The main brush of a sweeper hangs between two swinging arms on a common pivot shaft. This one carries the undriven end and has to come off sideways, so that the brush can be changed.

Datum: the pivot axis, with the brush lowered.
- The brush axis lies 200 mm behind it and 75 mm below.
- The shaft's end is 24.92 mm across with two level flats, 18 mm apart and 7.5 mm long. An M8 bolt with a 24 mm washer goes into its end.
- The bearing housing has a 56 mm spigot, an 84 mm flange 8 mm thick, and three M6x16 screws on a 70 mm circle, one at the top.
- If the brush is trapped evenly while lifting, this arm takes 250 N at the brush axis, or 53 N m at the shaft.
- Dust, water and grit; 200 a year.

Everything lies in one plane, so a laser-cut plate does it: 8 mm S235, tapped and powder-coated. All five holes are plugged for the coating: 0.08 mm of powder on each wall would take 0.16 of the 0.2 mm play at the shaft and at the housing's spigot. Eight millimetres takes the full thread of the M6x16 screws, and is 0.5 mm more than the shaft's flats, so the end washer clamps the arm and not the shaft.

The outline is two round eyes joined by tangents, of 22 mm radius at the pivot and 43 mm at the brush, which just covers the housing's flange. At the pivot hole 53 N m gives about 25 MPa.

The shaft hole copies the flats with 0.2 mm play, so both arms lift together. These flats are the weak place: 6 × 53,000 / (7 × 17²) is about 160 MPa of pressure at their ends. If only this end were trapped, that would double and bruise them.

The model, in build123d:

```python
"""Idler arm. x points to the sweeper's tail and z up; the origin lies 640 mm behind the pivot axis and 215 mm below it, in the plate's middle plane."""

import math
from build123d import *

CUT = Mode.SUBTRACT


def polar(r, angle, about=(0, 0)):
    return (about[0] + r * math.cos(math.radians(angle)), about[1] + r * math.sin(math.radians(angle)))


def ring(d, count, first=0, about=(0, 0)):
    return [polar(d / 2, first + 360 * k / count, about) for k in range(count)]


def discs(points, d):
    return [Face(Wire.make_circle(d / 2, Plane((*p, 0)))) for p in points]


def hull(circles):
    """The outline of a belt round circles (u, v, radius), which are listed anticlockwise."""
    runs = []
    for (ax, ay, ar), (bx, by, br) in zip(circles, [*circles[1:], circles[0]]):
        out = math.degrees(math.atan2(by - ay, bx - ax) - math.acos((ar - br) / math.hypot(bx - ax, by - ay)))
        runs.append((polar(ar, out, (ax, ay)), polar(br, out, (bx, by)), out))
    edges = []
    for (x, y, r), before, after in zip(circles, [runs[-1], *runs], runs):
        edges += [Edge.make_three_point_arc(before[1], polar(r, before[2] + (after[2] - before[2]) % 360 / 2, (x, y)), after[0]), Edge.make_line(after[0], after[1])]
    return Face(Wire(edges))


ROLLER = (-440, 140)
PIVOT = (-640, 215)
ARM_T = 8
FLATS = 18
HOUSING_PCD = 70


def shaft_hole():
    with BuildSketch() as hole:
        Circle(12.6)
        Rectangle(30, FLATS + 0.2, mode=Mode.INTERSECT)
    return Pos(*PIVOT) * hole.sketch


with BuildPart() as arm:
    with BuildSketch(Plane.XZ):
        add(hull([(*PIVOT, 22), (*ROLLER, 43)]))
        add(shaft_hole(), mode=CUT)
        add(discs([ROLLER], 56.2) + discs(ring(HOUSING_PCD, 3, 90, ROLLER), 6), mode=CUT)
    extrude(amount=ARM_T / 2, both=True)

result = arm.part
```
